A push-on receptacle for a 6.35 x 0.8 mm blade brings 1 A to a contactor's coil, and this part connects it to a #10-32 stud, 4.83 mm thick. It lies on a 10 mm flat washer on the plastic roof, under an 8.5 mm lock washer, 1.2 mm thick, and a nut 9.5 mm across flats that a socket must reach. The receptacle is pushed on by hand and must stay clear of the roof. Salt spray reaches it, and each contactor has two, which makes 400,000 a year.

Brass C260 is springy, conducts well and stamps cleanly; tin plating protects the contact surface. A progressive die pilots on the eye. The whole tab is 0.8 mm thick, as the receptacle requires.

The eye is 9 mm across, just larger than the lock washer, with a 5 mm hole. The bend starts 6 mm from the stud's axis, outside the nut's 5.5 mm corner radius.

The blade rises at 45 degrees. Lying flat, it would hold the receptacle against the roof; upright, it would stand 1.5 mm from the nut's corners and block the socket. It is 11.5 mm long beyond the bend, with 0.9 mm chamfers to lead the receptacle on and a 1.7 mm hole, 4 mm from the tip, for its detent.

The part in FreeCAD (millimetres):

```python
"""Blade tab."""

import FreeCAD as App
import Part
from FreeCAD import Vector

coil_hole = 5
tab_w, tab_t, tab_eye_d, tab_root, tab_l = 6.35, 0.8, 9, 6, 11.5  # 6.35 x 0.8 quick-connect blade
tab_bend_r = 1
tab_rise = 45
tab_chamfer, detent_d, detent_from_tip = 0.9, 1.7, 4

hinge_z = tab_t + tab_bend_r
hinge = Vector(tab_root, 0, hinge_z)
hinge_axis = Vector(0, -1, 0)

eye = Part.makeCylinder(tab_eye_d / 2, tab_t)
eye = eye.fuse(Part.makeBox(tab_root, tab_w, tab_t, Vector(0, -tab_w / 2, 0)))
eye = eye.cut(Part.makeCylinder(coil_hole / 2, tab_t + 2, Vector(0, 0, -1)))

section = Part.Face(Part.makePolygon([
    Vector(tab_root, -tab_w / 2, 0),
    Vector(tab_root, tab_w / 2, 0),
    Vector(tab_root, tab_w / 2, tab_t),
    Vector(tab_root, -tab_w / 2, tab_t),
    Vector(tab_root, -tab_w / 2, 0),
]))
bend = section.revolve(hinge, hinge_axis, tab_rise)

# The blade is drawn flat, then swung up about the hinge
tip = tab_root + tab_l
outline = Part.makePolygon([
    Vector(tab_root, -tab_w / 2, 0),
    Vector(tip - tab_chamfer, -tab_w / 2, 0),
    Vector(tip, -tab_w / 2 + tab_chamfer, 0),
    Vector(tip, tab_w / 2 - tab_chamfer, 0),
    Vector(tip - tab_chamfer, tab_w / 2, 0),
    Vector(tab_root, tab_w / 2, 0),
    Vector(tab_root, -tab_w / 2, 0),
])
blade = Part.Face(outline).extrude(Vector(0, 0, tab_t))
blade = blade.cut(Part.makeCylinder(detent_d / 2, tab_t + 2, Vector(tip - detent_from_tip, 0, -1)))
blade.rotate(hinge, hinge_axis, tab_rise)

result = eye.fuse(bend).fuse(blade).removeSplitter()
Part.show(result)
```
